This part joins a soft vacuum cup to a robot's holder and carries the air between them. 20,000 a year are needed, each 8 g at most.

All heights run from the top of the cup's 20 mm collar. Above it, the holder brings a G1/8 male stud, 8 mm long, with a washer up to 14 mm across that seals on your top face; that face may lie up to 10 mm high. Below it, the silicone neck has an 11.5 mm bore to 2 mm deep, narrowing to 9 mm at 3.25 mm. At 7.7 mm it opens into a 12.5 mm recess. A stiff ring with a 16 mm bore surrounds the neck from 2.5 to 5 mm deep.

The neck must seal, hold 57 N, and be changed by hand with your part still on the holder. Food rises to 15 mm deep and must not touch metal. Side load is 28.5 N, up to 27 mm deep. House a 7 × 1.5 mm filter disc so that it can't drop into the cup. Temperatures: -40 to 200 °C.

At 2.3 cm³ the part weighs 6.2 g in aluminium; brass would take it to 20 g. It is turned from bar in two set-ups, then two 17 mm spanner flats are milled and the part is anodised.

A 12 mm pilot and a 9.5 mm stem are each 0.5 mm over the rubber's bore, so the neck seals on them. The 12.5 mm bead starts at 7.5 mm, which squeezes the neck by 0.2 mm. Its 30° nose starts at 8.8 mm across, so it enters the 9 mm bore freely. The tip ends at 12 mm, 3 mm clear of the food.

The thread is 8 mm deep with an undercut beyond it, so the stud can't bottom. Under that, a 6.9 mm seat grips the filter, and the step to the 5.5 mm air way stops it.

Side load bends the stem most at the seat: 28.5 × 23.7 / 61 mm³ = 11 MPa, little for 6061-T6 even at 200 °C.

The part in CadQuery (millimetres):

```python
"""Fitting. Origin in the middle of the head's underside."""

from math import radians, tan
import cadquery as cq

HEIGHT = 35  # lip to port face
SHOULDER_Z = 22
COLLAR_H = 2.5
RING_H = 2.5
HEAD_D = 19.8
FACE_D = 14
CROWN_ANGLE = 30
FLATS = 17  # for a 17 mm spanner, ISO 691
PORT_D = 9.728  # G1/8, ISO 228-1
PORT_THREAD = 8  # takes a stud end to ISO 1179 or ISO 16030
UNDERCUT_D = 10
UNDERCUT_L = 1.4
SPIGOT_L = 12  # from the head to the tip, which stays 3 above the work
PILOT_D = 12  # holds the port's undercut and centres the collar
PILOT_L = 2
STEM_D = 9.5
STEM_L = 7.5  # from the head to the bead
BEAD_D = 12.5  # wetted, it goes in with about 90 N and holds a straight pull of over 120 N
BEAD_R = 0.4
NOSE_D = 8.8  # enters the neck's free bore
NOSE_ANGLE = 30  # from the axis
AIR_D = 5.5
SEAT_D = 6.9  # bored; the filter's thin rim is squeezed into it
SEAT_DEPTH = 2
LEAD_IN = 0.3  # of the filter's seat
EDGE_BREAK = 0.1
COLLAR_Z = SHOULDER_Z + RING_H
NECK_TOP = COLLAR_Z + COLLAR_H
HEAD_H = HEIGHT - NECK_TOP
CROWN_H = (HEAD_D - FACE_D) / 2 * tan(radians(CROWN_ANGLE))
PILOT_LEAD = (PILOT_D - STEM_D) / 2
NOSE_L = (BEAD_D - NOSE_D) / 2 / tan(radians(NOSE_ANGLE))
PORT_DEPTH = PORT_THREAD + UNDERCUT_L


def turned(*corners):
    """A solid turned about z, through corners (r, z)."""
    return cq.Workplane("XZ").polyline(corners).close().revolve(360, (0, 0), (0, 1))


bead = turned(
    (0, -SPIGOT_L),
    (NOSE_D / 2, -SPIGOT_L),
    (BEAD_D / 2, NOSE_L - SPIGOT_L),
    (BEAD_D / 2, -STEM_L),
    (0, -STEM_L),
).edges("%CIRCLE").fillet(BEAD_R)

fitting = turned(
    (0, -STEM_L),
    (STEM_D / 2, -STEM_L),
    (STEM_D / 2, -PILOT_L - PILOT_LEAD),
    (PILOT_D / 2, -PILOT_L),
    (PILOT_D / 2, 0),
    (HEAD_D / 2 - EDGE_BREAK, 0),
    (HEAD_D / 2, EDGE_BREAK),
    (HEAD_D / 2, HEAD_H - CROWN_H),
    (FACE_D / 2, HEAD_H),
    (0, HEAD_H),
).union(bead)

# Two spanner flats
fitting = fitting.cut(
    cq.Workplane("XY")
    .pushPoints([(0, FLATS), (0, -FLATS)])
    .rect(HEAD_D, FLATS)
    .extrude(HEAD_H)
)

# The port, its undercut, the filter's seat and the air way
port_floor = cq.Workplane("XY", origin=(0, 0, HEAD_H - PORT_DEPTH))
fitting = (
    fitting
    .faces(">Z").workplane()
    .hole(PORT_D, PORT_THREAD)
    .copyWorkplane(port_floor)
    .circle(UNDERCUT_D / 2)
    .cutBlind(UNDERCUT_L)
    .copyWorkplane(port_floor)
    .cskHole(SEAT_D, SEAT_D + 2 * LEAD_IN, 90, SEAT_DEPTH)
    .faces("<Z").workplane()
    .cskHole(AIR_D, AIR_D + 2 * EDGE_BREAK, 90, SPIGOT_L)
)

result = fitting
```
